- Small control panel in the side of a robot vacuum cleaner. It holds the power switch and a reset button, and is fitted from inside for good.
- Datum: panel centre on the shell's outer face; X right, Y up, Z outward.
- Shell: outside diameter 320 at its lower edge, 23.3 mm below the datum, from where its side leans in by 0.55° toward the top; wall 2.5 mm, window 53.8 × 32.9 mm at its outer face, with 5.6 mm corners. The panel lies flush.
- Slide switch at (16, 0): mounting plate 7 × 28 × 0.6 with its outer face at Z −4.2, two 2 mm holes 23.6 apart along Y. Its slider moves 4 mm along Y and carries a knob of 11.5 × 20.4 mm on a 4.4 mm square neck. Little more than the knob's finger rib may stand out.
- Reset board, 1.6 mm thick: outer face at Z −7.7, 2.4 mm holes at (1, ±13.5). Its 3.5 mm plunger at (1, −6) ends at Z −1.2; the switch's body round it, 6 × 6 mm, ends at Z −4.2.
- Finger loads only; household dust.
- 300,000 a year.

Everything here hangs on one visible face, so a single ABS moulding carries both switches and no screw shows.

The face measures 53.4 × 32.5 mm, which leaves about 0.2 mm in the window all round, and follows the shell's curve. Behind it a flange reaches 2 mm further on every side. It stops the panel against the shell's inside and gives the weld its area.

The knob runs in a recess of 13.7 × 25.4 mm at its floor. Knob length plus travel is 24.4 mm, so it never touches the ends. A 4.8 × 8.6 mm slot passes the knob's neck.

For reset, a cone about 13 mm wide at the face narrows to a 3.8 mm hole. A fingertip finds the plunger, but a passing chair leg doesn't.

Two 1.9 mm pegs take the switch plate. Two 2.2 mm pegs on posts take the board at its depth. A hot tool forms their heads.

The pad behind the knob's recess reaches 8.4 mm to the left of the knob's middle but only 7.8 mm to the right, to X 23.8. At X 24.4 its square corners, at Y ±15.5, would reach 0.2 mm past the panel's round ones and overlap the shell by 0.05 mm; the upper one would also stand 0.05 mm out of the face. At X 23.8 both lie 0.1 mm inside the panel's outline, and the upper one 0.04 mm under the face.

CAD program (CadQuery, mm):

```python
"""Switch panel. Z points out of the robot."""

import math
import cadquery as cq

DRAFT = 0.55
WALL = 2.5
BODY_R = 160
HEIGHT = 79
SEAM = 25
PANEL_R, PANEL_Z, PANEL_SIZE = 159.8, 48.3, (53.5, 32.6)
PANEL_BACK, RESET_BOARD_Z, RESET_X, RESET_Y, SWITCH_X, SWITCH_TRAVEL = -6.6, -9.3, 1, -6, 16, 4
BOARD = 1.6
BUTTON_HOLE = 13.5


def rect(x, y, radius):
    return cq.Sketch().rect(x, y).vertices().fillet(radius)


def Pad(plan, start, end, draft=DRAFT):
    """Extrudes a sketch from one height to another; its walls lean in on the way by the draft."""
    return cq.Workplane("XY", origin=(0, 0, start)).placeSketch(plan).extrude(end - start, taper=draft)


def Post(points, d, start, end, draft=DRAFT):
    return (
        cq.Workplane("XY", origin=(0, 0, start))
        .pushPoints(points)
        .circle(d / 2)
        .extrude(end - start, taper=draft)
    )


def Stake(points, d, root, end, staked):
    """A peg, with the head that a hot tool forms on it or as it leaves the mould."""
    way, head_d, head = math.copysign(1, end - root), 1.6 * d, 0.6
    if not staked:
        return Post(points, d, root, end + way * head * (head_d / d) ** 2, 0)
    return Post(points, d, root, end, 0).union(Post(points, head_d, end, end + way * head, 0))


def Turned(at, *profile):
    """Revolves corners (radius, z) about Z."""
    return (
        cq.Workplane("XZ", origin=(*at, 0))
        .polyline(profile)
        .close()
        .revolve(360, (0, 0, 0), (0, 1, 0))
    )


def panel_plan(grow=0):
    return rect(PANEL_SIZE[0] + 2 * grow, PANEL_SIZE[1] + 2 * grow, 5.5 + grow)


def Skirt(inset=0):
    """The drafted cylinder of the shell's side."""
    radius, height = BODY_R - inset, HEIGHT - SEAM
    return cq.Workplane(
        obj=cq.Solid.makeCone(
            radius,
            radius - height * math.tan(math.radians(DRAFT)),
            height,
            cq.Vector(0, SEAM - PANEL_Z, -PANEL_R),
            cq.Vector(0, 1, 0),
        )
    )


staked = True

recess = -2.6
panel = (
    Pad(panel_plan(), PANEL_BACK, 1)
    .intersect(Skirt())
    .union(Pad(panel_plan(2), PANEL_BACK, 0).intersect(Skirt(WALL + 0.1)))
    .cut(Pad(panel_plan(-1.6), PANEL_BACK - 1, 0).intersect(Skirt(2)))
)

# its right corners stay inside the panel's round ones
switch_seat = cq.Workplane("XY").box(16.2, 31, 2.2, centered=False).translate((SWITCH_X - 8.4, -15.5, recess - 1.6))
switch_stakes = [(SWITCH_X, 11.8), (SWITCH_X, -11.8)]
panel = (
    panel.union(switch_seat)
    .cut(Pad(rect(13.7, 25.4, 3), recess, 2, -1).translate((SWITCH_X, 0, 0)))
    .cut(Pad(rect(4.8, 4.6 + SWITCH_TRAVEL, 0.5), -6, 0, 0).translate((SWITCH_X, 0, 0)))
    .union(Stake(switch_stakes, 1.9, recess - 1, recess - 2.2, staked))
)

reset = (RESET_X, RESET_Y)
panel = panel.union(Turned(reset, (0, -1), (8, -1), (8, -2.2), (4.2, -4.2), (0, -4.2))).cut(
    Turned(reset, (0, 1), (8.4, 1), (1.9, -2.5), (1.9, -5), (0, -5))
)

board_posts = [(RESET_X, BUTTON_HOLE), (RESET_X, -BUTTON_HOLE)]
panel = panel.union(Post(board_posts, 3.4, -1.5, RESET_BOARD_Z + BOARD)).union(
    Stake(board_posts, 2.2, RESET_BOARD_Z + BOARD, RESET_BOARD_Z, staked)
)

result = panel
```
